Each wheel of a pool robot turns at about 23 rpm on a stub axle moulded in one with the robot's side plate, and a renewable piece must take the wear in its place. From the wall at its root, the stub is 28.4 mm long and 22.4 mm across, tapers by 0.6 degrees a side and has a 1 mm radius at its root and a key 2.4 mm wide that stands 1.3 mm proud; the wheel's bore is 28.5 mm across at its inboard end with the same taper, its hub, 34 mm across, reaches from 2 to 28 mm, and a disc on the stub's end keeps it on. The flooded robot can land on one wheel with 150 N, there is grit and chlorinated water but no grease, and 80,000 pieces are needed a year.

Wear has to happen between sleeve and wheel, never on the stub. A keyway therefore locks the sleeve to the stub's key, and the wheel turns on the outside.

Acetal slides well when wet and hardly swells. The load is small: 150 N over 28 × 26 mm is 0.2 MPa.

The sleeve is 28.2 mm across, which leaves the wheel 0.15 mm a side, and the bore has the same play on the stub. Both faces follow the 0.6 degree taper, which also serves as the mould's draft. The wall is about 2.75 mm, and 1.5 mm remains behind the keyway. A bevel 1 mm deep at the bore's mouth clears the radius at the stub's root, so that the flange sits flat on the side plate.

A flange 36.2 mm across and 1.7 mm thick keeps the hub off the side plate and leaves it 0.7 mm of end play under the disc. The sleeve ends 0.1 mm short of the stub, so the disc clamps on the stub and not on the sleeve.

The part in build123d (millimetres):

```python
"""Wheel bush."""

import math
from build123d import *

Z = Vector(0, 0, 1)
SLIGHT = 0.6
STUB_D, STUB_L, BUSH_D, KEY_W = 22.4, 28.4, 28.2, 2.4


def tan(degrees):
    return math.tan(math.radians(degrees))


def outline(corners, grow=0):
    """A closed wire through corners (u, v) or (u, v, radius), offset outward by grow."""
    spots = [Vector(*c[:2]) for c in corners]
    hand = math.copysign(1, sum(a.cross(b).Z for a, b in zip(spots, spots[1:] + spots[:1])))
    bends = []
    for k, corner in enumerate(corners):
        a, b = (spots[k] - spots[k - 1]).normalized(), (spots[(k + 1) % len(spots)] - spots[k]).normalized()
        spot = spots[k] + (a + b).cross(Z) * (hand * grow / (1 + a.dot(b)))
        if len(corner) < 3 or not corner[2]:
            bends.append([spot])
            continue
        turn = math.atan2(a.cross(b).Z, a.dot(b))
        r = max(corner[2] + grow * hand * math.copysign(1, turn), 0.2)
        run = r * math.tan(abs(turn) / 2)
        bends.append([spot - a * run, spot + (b - a).normalized() * (r / math.cos(turn / 2) - r), spot + b * run])
    edges = []
    for bend, after in zip(bends, bends[1:] + bends[:1]):
        edges += [Edge.make_three_point_arc(*bend)] if len(bend) == 3 else []
        edges += [Edge.make_line(bend[-1], after[0])] if (bend[-1] - after[0]).length > 1e-6 else []
    return Wire(edges)


def rect(u0, u1, v0, v1, r=0):
    return [(u0, v0, r), (u1, v0, r), (u1, v1, r), (u0, v1, r)]


def patch(u, v, wide, high, r=0):
    return rect(u - wide / 2, u + wide / 2, v - high / 2, v + high / 2, r)


def ruled(first, last):
    """The solid between two outlines with the same corners; its flat sides are true planes."""
    faces = Solid.make_loft([first, last], ruled=True).faces()
    return Solid(Shell([Face(Wire.make_polygon([e @ 0 for e in f.outer_wire().order_edges()])) if f.geom_type == GeomType.BSPLINE and f.is_planar else f for f in faces]))


def prism(corners, start, end, draft=0, plane=Plane.XY, grow=0):
    """The outline drawn from start to end along the plane's normal, narrowing by draft."""
    first = plane.offset(start) * outline(corners, grow)
    if not draft:
        return Solid.extrude(Face(first), plane.z_dir * (end - start))
    return ruled(first, plane.offset(end) * outline(corners, grow - abs(end - start) * tan(draft)))


def section(corners):
    """Half a round piece's section, corners (r, z), to revolve about z."""
    return Face(Plane.XZ * outline(corners))


def stub_key(length, grow=0):
    return prism(patch(STUB_D / 2, 0, 2.6, KEY_W), 0, length, SLIGHT, grow=grow)


r, top = BUSH_D / 2, STUB_L - 0.1
with BuildPart() as bush:
    revolve(section([(STUB_D / 2 + 1.1, 0), (r + 4, 0), (r + 4, 1.7), (r, 1.7), (r - 26 * tan(SLIGHT), top - 0.6), (r - 0.9, top),
                     (STUB_D / 2 + 0.15 - top * tan(SLIGHT), top), (STUB_D / 2 + 0.15, 1)]), Axis.Z)
    add(stub_key(STUB_L, 0.1), mode=Mode.SUBTRACT)

result = bush.part
```
